Inside a meter box, the ground wire ends in a terminal on a plated steel bracket. Take the fixing screw's centre on the bracket as datum. A tapped collar there is 6.5 mm across and 1.5 high, and takes an M5 x 6 screw with a head 9.5 across and 3.7 high. Two pegs, 4 across and 0.9 high, stand 17 along and 9.6 to either side, to stop the terminal turning. The wire, copper or aluminium up to 2 AWG (7.4 mm), runs along the same line and is clamped from the front by an M8 x 16 set screw. Air may be damp. 20,000 a year.

A constant L section suits sawing from an extrusion, 15 mm at a time, followed by drilling and tapping. The metal is 6061-T6, tinned so that it accepts copper as well as aluminium wire.

The foot is 5 thick. Its 6.6 mm hole drops over the collar, so the foot lies flat, and the M5 x 6 screw still enters the thread by 2.5 mm. The sides, 15 apart, sit between the pegs with 0.1 to spare on each.

The head stands 14 mm from the screw, with an 8.5 mm bore for the 7.4 mm wire. The bore's centre is 13 up, which puts its lower edge at 8.75, just above the fixing screw's head at 8.7. The wire can therefore run straight through over the screw. At 25.5 high, the head leaves 8.25 mm of thread above the bore, about one diameter of the M8 set screw.

The part in FreeCAD (millimetres):

```python
"""Earth lug."""

import FreeCAD as App
import Part
from FreeCAD import Vector

EARTH_W = 15
EARTH_TANG = 5
EARTH_H = 25.5
EARTH_HEAD = 14
EARTH_SET_X = 14
EARTH_BORE = 8.5
EARTH_BORE_Z = 13
EARTH_HOLE = 6.6


def earth_section(y):
    head_x0 = EARTH_SET_X - EARTH_HEAD / 2
    head_x1 = EARTH_SET_X + EARTH_HEAD / 2
    points = [
        Vector(-7, y, 0),
        Vector(head_x1, y, 0),
        Vector(head_x1, y, EARTH_H),
        Vector(head_x0, y, EARTH_H),
        Vector(head_x0, y, EARTH_TANG),
        Vector(-7, y, EARTH_TANG),
    ]
    return Part.Face(Part.makePolygon(points + points[:1]))


lug = earth_section(-EARTH_W / 2).extrude(Vector(0, EARTH_W, 0))
corners = [e for e in lug.Edges if e.BoundBox.YLength > EARTH_W / 2]
lug = lug.makeFillet(0.8, corners)

hole = Part.makeCylinder(EARTH_HOLE / 2, EARTH_TANG + 2, Vector(0, 0, -1))
bore = Part.makeCylinder(
    EARTH_BORE / 2,
    EARTH_HEAD + 2,
    Vector(EARTH_SET_X - EARTH_HEAD / 2 - 1, 0, EARTH_BORE_Z),
    Vector(1, 0, 0),
)
screw = Part.makeCylinder(8 / 2, EARTH_H, Vector(EARTH_SET_X, 0, EARTH_BORE_Z))
lug = lug.cut(hole).cut(bore).cut(screw)

result = lug
Part.show(result)
```
